- Seals the joint between a servo motor's cast rear bracket and its moulded encoder cover, to IP67, against water and oil, near 100 °C.
- Both faces are flat and follow an 80 mm square with hollowed corners. Hard pads of 2.7 mm radius hold them 0.7 mm apart.
- Positions from the shaft axis, each repeated every quarter turn:
  - pads and their cover screws at (20.2, 35.1), running out to the rim;
  - open pockets for screw heads at (35.1, 21.1), 5.5 mm radius, also out to the rim;
  - cover pegs of 3 mm at (35.4, 0).
- The cover's wall is 2.6 mm thick along its flat sides.
- The encoder's base, 61.9 mm across and centred on the shaft, stands up from the bracket through the middle of the gasket.
- Four M2.5 screws supply all the clamping force, and the cover is plastic.
- It should stay on the cover while that is fitted. 60,000 a year.

Four small screws in a plastic cover can't squeeze solid rubber evenly, so this is soft closed-cell sponge. It is 1 mm thick when free and 0.7 mm when the pads meet, a squeeze of 30% that doesn't depend on the screws' torque.

It is cut flat from sheet on a steel-rule die. The outside follows the frame. At each pad and each screw pocket the seal passes on the inner side, so those holes stay outside the sealed room and need no seals of their own. The notches round the pads have 0.2 mm of play, because sponge caught under a pad would hold the joint open.

The band is 3.2 mm wide along the flats, a little more than the cover's wall, so a small shift still leaves the wall covered. Round the four pegs it widens into 8 mm ears, with 2.5 mm of sponge on each side of the hole. The holes are the pegs' own 3 mm, so the gasket stays on the cover during assembly.

The encoder's base, whose radius is 30.95 mm, sets the ears' width. At 8 mm they end 31.4 mm from the shaft axis, 0.45 mm clear of the base. Ears of 9.2 mm would leave about 3 mm of sponge beside the hole, but they would reach in to 30.8 mm and overlap the base by about 0.15 mm.

The model, in build123d:

```python
"""Housing gasket."""

import functools
import math
from build123d import *

FRAME = 80
HALF = FRAME / 2
SCREW_LOBE, SCREW_LOBE_R = 26.2, 4.5  # the lobe that takes a bracket screw
PLAIN_LOBE, PLAIN_LOBE_R = 24.5, 4
HOLLOW_R = 7.5
SCREW_CIRCLE, SCREW_ANGLE = 82, 31  # bracket screws, and the lid screws behind them
GASKET_T = 1
PAD_R, PAD_PLAY = 2.7, 0.2  # each cover screw clamps through a pad as high as the 0.7 mm gap between the faces, and the gasket passes inside it
FOOT_SCREW = (20.2, 35.1)
STEP_WALL = 15.2
STEP_FLOOR = 31.5
STEP_R = 3.5
RELIEF_R = 5.5
ROOM_BEVEL = 5.4
THROUGH_BOSS = 2.3
TURRET_QUARTER = 1  # the cover's inside differs in this quarter; this gasket is alike in all four
TOP_LID_SCREW = -5.5
COVER_PEG_AT = 35.4
COVER_PEG_D = 3
GASKET_WEB, GASKET_EAR = 3.2, 8  # ears of 8.9 or more would reach the encoder's base, 30.95 mm from the axis


def polar(radius, angle):
    return radius * math.cos(math.radians(angle)), radius * math.sin(math.radians(angle))


def pinwheel(*points):
    """The points of one quarter, repeated every 90 degrees. A third number, a corner's radius, goes along."""
    turns = ((1, 0), (0, 1), (-1, 0), (0, -1))
    return [(c * x - s * y, s * x + c * y, *rest) for c, s in turns for x, y, *rest in points]


SCREW_X, SCREW_Y = polar(SCREW_CIRCLE / 2, SCREW_ANGLE)
BRACKET_SCREWS = pinwheel((SCREW_X, SCREW_Y))
COVER_PEGS = pinwheel((COVER_PEG_AT, 0))


def rounded(corners):
    """A polygon of corners (x, y, radius)."""
    with BuildSketch() as shape:
        with BuildLine():
            FilletPolyline(*[c[:2] for c in corners], radius=[c[2] for c in corners], close=True)
        make_face()
    return shape.sketch


@functools.cache
def frame_outline():
    return rounded(pinwheel((HALF, SCREW_LOBE, SCREW_LOBE_R), (PLAIN_LOBE, SCREW_LOBE, HOLLOW_R), (PLAIN_LOBE, HALF, PLAIN_LOBE_R)))


def corner_outline(screw, radius):
    """The corner of a lobe, from radius inside its screw out past the rim."""
    x, y, far = screw[0] - radius, screw[1] - radius, HALF + 3
    return rounded([(x, y, radius), (far, y, 1), (far, far, 1), (x, far, 1)])


def foot_pads(radius):
    return [corner_outline(FOOT_SCREW, radius).rotate(Axis.Z, 90 * k) for k in range(4)]


def top_screw_outline(radius):
    with BuildSketch() as slot:
        with Locations((TOP_LID_SCREW, SCREW_X + radius)):
            SlotCenterToCenter(2 * radius, 2 * radius, rotation=90)
    return slot.sketch


def room_outline(wall, boss_r, at_lid=False, gasket=False):
    """The inside of the encoder housing or of its gaskets: one wall in from the outside, and boss_r round each lobe's screw."""
    flat, lobe, x, y = HALF - wall, SCREW_LOBE - wall, SCREW_X - boss_r, SCREW_Y - boss_r
    hollow, bevel = (PLAIN_LOBE - wall, STEP_FLOOR - wall, 1), [(PLAIN_LOBE + ROOM_BEVEL - wall, lobe, 1)] if at_lid else []
    screw_lobe = [(flat, y, 1), (x, y, boss_r), (x, lobe, 1), *bevel]
    step = [hollow, (STEP_WALL - wall, STEP_FLOOR - wall, STEP_R + wall), (STEP_WALL - wall, flat, 1)]
    x, y = (v - wall - THROUGH_BOSS for v in FOOT_SCREW)
    tall = [hollow, (hollow[0], y, 0.8), (x, y, wall + THROUGH_BOSS), (x, flat, 1)]
    special = ([(flat, lobe, 2), *bevel] if at_lid else screw_lobe) + (step if gasket else tall)
    corners = []
    for k in range(4):
        quarter = special if k == TURRET_QUARTER else screw_lobe + step
        corners += pinwheel(*quarter)[k * len(quarter):][:len(quarter)]
    with BuildSketch() as room:
        add(rounded(corners))
        if at_lid:
            add(top_screw_outline(boss_r), mode=Mode.SUBTRACT)
            fillet([room.vertices().sort_by_distance((TOP_LID_SCREW + side * boss_r, flat, 0))[0] for side in (-1, 1)], 0.8)
    return room.sketch


def peg_ribs(places, width):
    """For each peg a finger that reaches out from it past the rim."""
    return [SlotCenterPoint((1.2 * x, 1.2 * y), (x, y), width, mode=Mode.PRIVATE) for x, y in places]


def ribbed(room, places, width):
    """A room of the cover or of a gasket, less what stands round the pegs."""
    with BuildSketch() as section:
        add(room)
        add(peg_ribs(places, width), mode=Mode.SUBTRACT)
    return section.sketch


with BuildPart() as gasket:
    with BuildSketch():
        add(frame_outline())
        with PolarLocations(0, 4):
            add(corner_outline(BRACKET_SCREWS[0], RELIEF_R), mode=Mode.SUBTRACT)
        add(foot_pads(PAD_R + PAD_PLAY), mode=Mode.SUBTRACT)
        add(ribbed(room_outline(GASKET_WEB, RELIEF_R + GASKET_WEB, gasket=True), COVER_PEGS, GASKET_EAR), mode=Mode.SUBTRACT)
        with Locations(*COVER_PEGS):
            Circle(COVER_PEG_D / 2, mode=Mode.SUBTRACT)
    extrude(amount=GASKET_T)

result = gasket.part
```
